- The fixed half of a small glue valve. A hardened 3 mm rod with a 90° cone, 1 mm across at its tip, closes on it and lifts 2 mm.
- Heights from the end face of the outlet's stud, on which the seat stands.
- The valve body's bore is 8 mm from 4.1 up to a shoulder at 6.55, where a 6.5 mm chamber begins. A 20° lead-in runs from 3.0 to 4.1. Below it is a threaded hole with a 9 mm core, through which the seat goes in.
- The stud has a 2 mm glue bore and a 3 x 1.5 O-ring in a pocket 6.1 across and 1.15 deep.
- Silicone at 5 bar may not creep round the seat.
- Closing force up to 90 N. The stud's tightening force, about 2 kN, must not reach the seat.
- 500 a year.

A steel cone on a steel seat would need lapping. Acetal takes the cone's shape by itself, and turns quickly from rod.

The seat is 6.5 high in a space of 6.55, so the stud tightens elsewhere and the seat stays free. It is 7.95 across in the 8 mm bore.

A 1.5 mm bore opens into a 90° cone, 2.6 at the mouth. The rod bears on π/4 x (2.6² - 1.5²) = 3.5 mm², seen from above. At 90 N that is about 25 MPa, which acetal carries, though it will creep slowly and the seat counts as a wearing part.

The O-ring below seals the outlet side. A second one, 6 x 1, goes round the seat in a groove 6.4 at the root, where 0.8 mm of room squeezes its 1 mm cord. The groove is centred at 4.85, so the ring sits in the straight bore, past the lead-in.

CAD program (FreeCAD, mm):

```python
"""Valve seat. Stands free of the outlet's preload, sealed by one O-ring round it and one under it."""

import FreeCAD as App
import Part
from FreeCAD import Vector

SEAT_D = 8
SEAT_H = 6.5
SEAT_BORE = 1.5
SEAT_CONE = 2.6
SEAT_PLAY = 0.05
SEAT_GROOVE, SEAT_GROOVE_AT = (6.4, 1.3), 4.85


def round_bar(d, z0, z1):
    return Part.makeCylinder(d / 2, z1 - z0, Vector(0, 0, z0))


root, wide = SEAT_GROOVE
groove = round_bar(SEAT_D, SEAT_GROOVE_AT - wide / 2, SEAT_GROOVE_AT + wide / 2)
groove = groove.cut(round_bar(root, 0, SEAT_H))

seat = round_bar(SEAT_D - SEAT_PLAY, 0, SEAT_H).cut(groove)
seat = seat.cut(round_bar(SEAT_BORE, -1, SEAT_H + 1))

# 90 degree countersink: as deep as its radius
sink = SEAT_CONE / 2
seat = seat.cut(Part.makeCone(0, sink, sink, Vector(0, 0, SEAT_H - sink)))

result = seat.removeSplitter()
Part.show(result)
```
